All motor cables of a tracked chassis leave its electrical box through this wall, which also cools the two motor drives. Datum: x rearward and y to the right from the box's middle, z up from the ground, in mm.
- It closes a tray, 664 wide inside, floor at z 118, rim at z 302; outer face at x 495.
- A cross beam covers the box from x 378 rearward, so the lid ends at x 374. Lid: M5 press-in nuts (6.4 holes) at x 360, y 0 and ±200.
- Drives inside and heat sinks outside, each 150 square, centred at y ±101, z 198. Five M4 screws each: y offsets ±66 at z 198; 0 and ±66 at z 256. Each drive sheds about 110 W.
- M40 sockets at (−262, 200), (262, 240).
- M16 sockets at (−302, 205), (302, 245), (−262, 140), (262, 180).
- Nine-pin data socket at (210, 251), M3 screws 25 apart.
- Pressure vent at (0, 146).
- IP54; 100 a year.

The lid cannot reach the rear edge because the cross beam is in the way. The wall's top is therefore folded inward by 150 mm, to x 345. This closes the box under the beam and gives the lid a ledge with three press-in nuts.

It is 3 mm DC01, laser-cut and folded, then welded into the tray. The lower corners are chamfered by 3 mm for the tray's bends. These have an inner radius of 3 mm, so the ends of 2 mm chamfers would foul them by about 0.2 mm. The 3 mm chamfers leave a gap of at most 0.9 mm to the bends, which the weld fills.

The drives need no large cut-outs. Heat passes through 3 mm of steel over 150 × 150 mm, and 110 W raises the temperature across it by only about 0.3 K. Five 4.5 mm holes per drive let the screws clamp sink, wall and drive together, so there is less to seal.

Socket holes are 0.4 mm larger than their threads. The data socket has a 19.8 × 11.2 mm opening and two tapped M3 holes. A 5 mm hole lets the box breathe through a membrane.

The part in build123d (millimetres):

```python
"""Rear wall."""

import math
from build123d import *

LEFT, RIGHT = SIDES = (-1, 1)
THIN = 3
CLEAR = {3: 3.4, 4: 4.5, 5: 5.5, 6: 6.6, 8: 9, 10: 11, 16: 17}  # clearance holes
ARCH_Z = 302
BOX_X = 495
BOX_Y = 335
BOX_LOW = 115
OPENING_X = 345
FLOOR = BOX_LOW + THIN
LID_SCREWS = [*[(x, s * 352) for x in range(-300, 301, 200) for s in SIDES], *[(s * 360, y) for y in (-200, 0, 200) for s in SIDES]]
FIN_PITCH = 11.6
SINK_SCREWS = [(-66, 0), (66, 0), *[(x, 5 * FIN_PITCH) for x in (-66, 0, 66)]]
REAR_SINK_Y = 101
REAR_SINK_Z = 198
DATA_SOCKET, DATA_SCREW, DATA_CUTOUT = (210, 251), 12.5, (19.8, 11.2)  # D-sub 9
VENT = (0, 146, 5)
POWER_SOCKETS = [(-262, 200), (262, 240)]  # y, z on the rear wall
BRAKE_SOCKETS = [(math.copysign(302, y), z + 5) for y, z in POWER_SOCKETS]
ENCODER_SOCKETS = [(y, z - 60) for y, z in POWER_SOCKETS]
MOTOR_THREAD = 40
SIGNAL_THREAD = 16


def outline(corners, plane=Plane.XY):
    """A face through (x, y) corners. A third number rounds the corner, or chamfers it if negative."""
    with BuildSketch(plane) as face:
        Polygon(*[c[:2] for c in corners], align=None)
        for size in sorted({c[2] for c in corners if len(c) > 2}):
            spots = [face.vertices().sort_by_distance((*c[:2], 0))[0] for c in corners if c[2:] == (size,)]
            if size > 0:
                fillet(spots, size)
            else:
                chamfer(spots, -size)
    return face.sketch


def beside(line, t):
    """The polyline that runs t to the left of a polyline."""
    ways = [(Vector(b) - Vector(a)).normalized() for a, b in zip(line, line[1:])]
    lefts = [Vector(-w.Y, w.X) for w in ways]
    mitres = [lefts[0], *[(a + b) / (1 + a.dot(b)) for a, b in zip(lefts, lefts[1:])], lefts[-1]]
    return [(p[0] + t * m.X, p[1] + t * m.Y) for p, m in zip(line, mitres)]


def folded(line, t, plane, radius=None):
    """The section of a folded sheet: one face follows the line, the metal lies to its left. A third number gives a bend an inner radius of its own."""
    radii, line = [(*c, radius or t)[2] for c in line[1:-1]], [c[:2] for c in line]
    other = beside(line, t)
    left_turns = [(Vector(b) - Vector(a)).cross(Vector(c) - Vector(b)).Z > 0 for a, b, c in zip(line, line[1:], line[2:])]
    near = [(*p, r + t if left else r) for p, r, left in zip(line[1:], radii, left_turns)]
    far = [(*p, r if left else r + t) for p, r, left in zip(other[1:], radii, left_turns)]
    return outline([line[0], *near, line[-1], other[-1], *reversed(far), other[0]], plane)


CLINCH_HOLE = 6.4
WALL_NUTS = [p for p in LID_SCREWS if p[0] > OPENING_X]


def holes(spots, plane):
    """Round holes, given as (x, y, diameter)."""
    with BuildSketch(plane) as face:
        for x, y, d in spots:
            with Locations((x, y)):
                Circle(d / 2)
    return face.sketch


def sink_holes(x, z):
    return [(x + u, z + v, CLEAR[4]) for u, v in SINK_SCREWS]


def make_end_wall(openings):
    """Welded into the tray; its top is folded inward to carry the lid."""
    inside, face = BOX_Y - THIN, Plane.YZ.offset(BOX_X - THIN)
    with BuildPart() as wall:
        extrude(folded([(BOX_X, FLOOR), (BOX_X, ARCH_Z), (OPENING_X, ARCH_Z)], THIN, Plane.XZ), inside, both=True)
        chamfer(wall.edges().filter_by(Axis.X).group_by(Axis.Z)[0], THIN)  # as large as the inner radius of the tray's bends
        extrude(holes([(*p, CLINCH_HOLE) for p in WALL_NUTS], Plane.XY.offset(ARCH_Z)), -THIN, mode=Mode.SUBTRACT)
        extrude(holes(openings, face), THIN, mode=Mode.SUBTRACT)
    return wall.part


DATA_SCREWS = [(DATA_SOCKET[0] + s * DATA_SCREW, DATA_SOCKET[1]) for s in SIDES]

sockets = [*[(*p, MOTOR_THREAD + 0.4) for p in POWER_SOCKETS], *[(*p, SIGNAL_THREAD + 0.4) for p in BRAKE_SOCKETS + ENCODER_SOCKETS]]
with BuildPart() as wall:
    add(make_end_wall([*sink_holes(-REAR_SINK_Y, REAR_SINK_Z), *sink_holes(REAR_SINK_Y, REAR_SINK_Z), *sockets, VENT, *[(*p, 3) for p in DATA_SCREWS]]))
    with BuildSketch(Plane.YZ.offset(BOX_X)):
        with Locations(DATA_SOCKET):
            RectangleRounded(*DATA_CUTOUT, 2.5)
    extrude(amount=-THIN, mode=Mode.SUBTRACT)

result = wall.part
```
